Two ball bearings in a drone motor are clamped on a 12 mm shaft by a screw pulling about 3 kN. That force must pass from one inner ring to the other without touching the balls. Design the piece that carries it; 6,000 a year.

Take the lower bearing's upper face as zero. The upper bearing starts at 14 mm. Inner rings are 12 mm in bore and 15.8 mm outside. The fixed tube round the piece has a 21 mm bore up to 13.5 mm, and above that lies a wave washer with a 19.6 mm bore. The piece turns with the shaft at up to 5,550 rpm.

The shaft is pushed in last, from above, with a 0.4 mm chamfer on its end. Until then nothing else holds the piece in line, and nobody can reach it.

The clamp force sets the wall and blind assembly sets the outside. The piece is a 6061-T6 sleeve 14 mm long, 15 mm outside and 12.2 mm in bore. Its ends touch only the inner rings. At its chamfered ends 44 mm² remain, so 3 kN makes 68 MPa, well below the alloy's yield.

A plain sleeve could slide 3 mm sideways in the tube and block the shaft. A collar 20.4 mm across and 7 mm long, at mid-length, keeps it within 0.3 mm of the axis. The 0.4 mm chamfers on bore and shaft catch an offset of 0.9 mm. Once the shaft is in, it centres the sleeve to about 0.1 mm, and the collar runs clear of the tube.

It is turned from tube, parted off, then held on the collar and faced. The end faces are held parallel within 0.01 mm, since any error tilts the inner rings. Across 15 mm that is 2.3 minutes of arc, near the bottom of the 2 to 10 that a deep groove ball bearing takes; a limit of 0.05 mm would allow 11. Soft jaws bored in place can hold it, with the first face seated against their step while the second is cut.

CAD program (CadQuery, mm):

```python
"""Bearing spacer. Stands between the inner rings, so that the screw's pull passes by the balls. Its collar keeps it in line while the shaft is out."""

import cadquery as cq

LEAD_IN = 0.4  # chamfer at the mouth of every fit
BEARING_W = 6
LOWER_BEARING_Z, UPPER_BEARING_Z = 4, 24
TUBE_BORE = 21
SPACER_Z = LOWER_BEARING_Z + BEARING_W
SPACER_D, SPACER_BORE, SPACER_L = 15, 12.2, UPPER_BEARING_Z - SPACER_Z  # end faces parallel within 0.01, so that they don't tilt the rings
SPACER_COLLAR_D, SPACER_COLLAR_L = TUBE_BORE - 0.6, 7

collar = (
    cq.Workplane("XY", origin=(0, 0, (SPACER_L - SPACER_COLLAR_L) / 2))
    .circle(SPACER_COLLAR_D / 2)
    .extrude(SPACER_COLLAR_L)
    .faces("<Z or >Z")
    .edges()
    .chamfer(LEAD_IN)
)

spacer = (
    cq.Workplane("XY")
    .circle(SPACER_D / 2)
    .extrude(SPACER_L)
    .union(collar)
    .faces(">Z")
    .workplane(origin=(0, 0, SPACER_L))
    .hole(SPACER_BORE)
    .faces("<Z or >Z")
    .edges(cq.selectors.RadiusNthSelector(0))
    .chamfer(LEAD_IN)
)

result = spacer
```
